- Landing skid of a 60 kg vertical-landing drone, one under each side. 80 a year.
- Two legs stand on it, 262 mm ahead of and behind its middle. Each leg is 36 mm long and 28 mm wide at the foot, will be hollowed to fit the skid, and has an M5 thread straight up its centre.
- Lands at about 1 m/s on grass, gravel and rock, often with some forward drift. It mustn't dig in.
- Worst case: the whole aircraft, 613 N with all its sensors, comes to rest on one stone midway between the legs.
- Wet ground, -10 to +40 °C.
- The legs' threads can be reached only from below, with a hex key.

A stone at mid-span bends the skid with 613 x 524 / 4 = 80 N m. A 25 mm tube with a 1.5 mm wall takes this at 131 MPa, against about 190 MPa yield for 5052-H32. A 1 mm wall would reach 185 MPa, which leaves nothing. The alloy also bends cold and stands wet grass.

The middle 694 mm is straight, so it lies flat under both legs. Each end then turns up 30° and runs on for 38 mm, to ride over stones when the aircraft drifts. The bend radius is 75 mm, three diameters, which keeps so thin a wall from folding.

At each leg a 5.5 mm hole goes through the top wall for the M5 screw, and a 10 mm hole through the bottom lets its head in. The head clamps the top wall to the foot from inside the tube and never touches the ground, and the key goes in from below.

The part in CadQuery (millimetres):

```python
"""Skid."""

import math
import cadquery as cq

GEAR_XS = (-336, 188)
SKID_D = 25
SKID_WALL = 1.5
SKID_X, SKID_STRAIGHT, SKID_R, SKID_BEND, SKID_END = sum(GEAR_XS) / 2, 694, 75, 30, 38

bend = math.radians(SKID_BEND)
bend_x = SKID_STRAIGHT / 2 + SKID_R * math.sin(bend)
bend_z = SKID_R * (1 - math.cos(bend))
end_x = bend_x + SKID_END * math.cos(bend)
end_z = bend_z + SKID_END * math.sin(bend)

line = (
    cq.Workplane("XZ")
    .moveTo(-end_x, end_z)
    .lineTo(-bend_x, bend_z)
    .tangentArcPoint((-SKID_STRAIGHT / 2, 0), relative=False)
    .lineTo(SKID_STRAIGHT / 2, 0)
    .tangentArcPoint((bend_x, bend_z), relative=False)
    .lineTo(end_x, end_z)
)

skid = (
    cq.Workplane(cq.Plane(origin=(-end_x, 0, end_z), xDir=(0, 1, 0), normal=(math.cos(bend), 0, -math.sin(bend))))
    .circle(SKID_D / 2)
    .circle(SKID_D / 2 - SKID_WALL)
    .sweep(line)
)

# the screw's hole, and the way in for its head
holes = cq.Workplane("XY").pushPoints([(x - SKID_X, 0) for x in GEAR_XS])
skid = skid.cut(holes.circle(5.5 / 2).extrude(SKID_D))
skid = skid.cut(holes.circle(10 / 2).extrude(-SKID_D))

result = skid
```
